- Foremost crosswise member of a dishwasher rack's floor; its ends rise as the two front corner posts.
- Datum: x = 0 at mid-width, z = 0 at the undersides of the floor's long ribs.
- Five long ribs, 3.5 mm wire, lie across it at x = -191, -85, -13, 111 and 187.
- Four 4 mm front rails pass outside each corner post. Their axes cross the rib's plane at x = ±250.3, z = 57.7, 91.2, 134.9 and 151.9, at 29° to fore-and-aft.
- A 3 mm side rail passes outside each post's foot: inner face at x = ±242.2, axis at z = 15.8.
- Two plastic clips, 9.4 mm wide, hook under it at x = -13 and 187.
- Load: 22 N spread along the floor, no lasting bend.
- Alkaline water at 75 °C.
- 200,000 a year.

Apart from the clips, everything this rib meets is wire that crosses it, so I make it of wire too, bent in one plane and resistance welded at each crossing, then coated. As a beam of 481 mm it sees 22 × 481 / 8 = 1,320 N mm. S355 wire of 3.5 mm takes that at 314 MPa; 3 mm would reach 500 MPa and stay bent.

The floor run is straight, so the clips can hook on anywhere. The rails set the posts. The lower side rail wants the post's axis at x = ±240.8, the slanted front rails want it at ±246.3, so each post steps out by 5.5 mm between the two. All bends share a 5.25 mm centre-line radius, 1.5 diameters, for one bending tool. The posts end 1.4 mm above the top rail's axis, within that rail's own height, so no end sticks up. Both ends are chamfered by 0.6 mm to hold the coat.

The model, in CadQuery:

```python
"""Front cross rib. Here z = 0 lies 30.75 mm below the brief's datum, the undersides of the long ribs."""

from math import hypot
import cadquery as cq

RIB, THICK = 3.5, 4.0
BEND = 1.5  # centre-line radius, in wire diameters
END_CHAMFER = 0.6  # lets the coat cover a cut end
SINK = 0.28  # crossed wires sink about 0.5 into each other as they are welded; less is drawn
WALL_X, STEP_X = 257, 242.5
FRONT_Y, FRONT_X, SLANT_Y = -242, 221, -175
RAIL_X = WALL_X + THICK / 2 - SINK
WELD = (RIB + THICK) / 2 - SINK  # between the centres of a rib and a rail
HIGH = 32.5
ROW_Y = (-180, -85, 58, 156)
SHORT_REACH = 10
FRONT_CROSS_Y = ROW_Y[0] - SHORT_REACH


def both_sides(half):
    """A path from its right half."""
    return half + [(-x, y, z) for x, y, z in reversed(half)]


def slant_x(y):
    """Where the front rails' slanted corners lie."""
    return FRONT_X + (RAIL_X - FRONT_X) * (y - FRONT_Y) / (SLANT_Y - FRONT_Y)


FOOT_X = STEP_X - RIB / 2
CORNER_POST_X = slant_x(FRONT_CROSS_Y) - WELD * hypot(1, (RAIL_X - FRONT_X) / (SLANT_Y - FRONT_Y))

path = both_sides([(CORNER_POST_X, 0, 184), (CORNER_POST_X, 0, 59), (FOOT_X, 0, 50), (FOOT_X, 0, HIGH - RIB + SINK)])
centre = cq.Wire.makePolygon([cq.Vector(*p) for p in path]).fillet(BEND * RIB)

result = (
    cq.Workplane("XY", origin=path[0])
    .circle(RIB / 2)
    .sweep(centre)
    .faces(">Z")
    .edges()
    .chamfer(END_CHAMFER)
)
```
